Thirty track rollers a year are needed for a tracked robot of about 350 kg. Each rolls on the inside of a rubber track at up to 0.8 m/s, in mud, and may carry 2 kN when one side of the robot rides on a stone.

The roller turns between side plates 104 mm apart, on a fixed axle whose axis is 45 mm above the track's running face. Measured from the middle, two 6004 bearings (20 x 42 x 12) have their inner faces at 29.3 mm each way, and 42 mm shaft seals, 7 wide, have their outer faces at 50 mm. The axle's collar between the bearings is 24 mm across. The track's two rows of guide horns rise 18 mm from the running face and reach 25 mm either side of the middle.

The axis height sets the diameter at 90 mm. A width of 100 leaves 2 mm to each side plate.

The guide horns need a groove. A waist 50 mm across and 56 wide clears them by 3 mm at each side and 2 mm at their tips, and leaves two rims 22 mm wide to run on the rubber.

I turn the roller in one piece from C45 bar. Each end has a 41.98 mm bore, a light press for the bearing, running in from the face to a shoulder 29.3 mm from the middle; the seal goes into the same bore behind the bearing. These bores lie wholly within the thick rims. Between them the bore drops to 34 mm, clear of the axle's collar, and leaves the waist an 8 mm wall. With the load shared, each bearing carries about 1 kN.

The part in FreeCAD (millimetres):

```python
"""Roller."""

import FreeCAD as App
import Part
from FreeCAD import Vector

ROLLER_D = 90
ROLLER_W = 100
WHEEL_BEARING_D = 42
WHEEL_BEARING_W = 12
BEAM_GAP = 104
SEAL_SLEEVE_L = 10.5
AXLE_PLAY = 0.4


def section(*points):
    """Half a turned piece, as radius and height."""
    corners = [Vector(x, 0, z) for x, z in points]
    return Part.Face(Part.makePolygon(corners + corners[:1]))


def bearing_floor(span):
    """Along an axle that goes between two plates so far apart: collar, bearing, and the seal's sleeve, which ends flush with the axle and so keeps the bearing in."""
    return (span - AXLE_PLAY) / 2 - SEAL_SLEEVE_L - WHEEL_BEARING_W


def bearing_bores(half, span, bore):
    seat, floor = WHEEL_BEARING_D / 2 - 0.01, bearing_floor(span)
    return [
        (seat + 0.6, half), (seat, half - 0.6), (seat, floor), (bore, floor),
        (bore, -floor), (seat, -floor), (seat, -half + 0.6), (seat + 0.6, -half),
    ]


ROLLER_WAIST_D, ROLLER_WAIST_W = 50, 56  # clears the guide horns

r, half, gap = ROLLER_D / 2, ROLLER_W / 2, ROLLER_WAIST_W / 2
profile = section(
    (r - 2, -half), (r, -half + 2), (r, -gap), (ROLLER_WAIST_D / 2, -gap),
    (ROLLER_WAIST_D / 2, gap), (r, gap), (r, half - 2), (r - 2, half),
    *bearing_bores(half, BEAM_GAP, 17),
)
roller = profile.revolve(Vector(0, 0, 0), Vector(0, 0, 1), 360)

result = roller
Part.show(result)
```
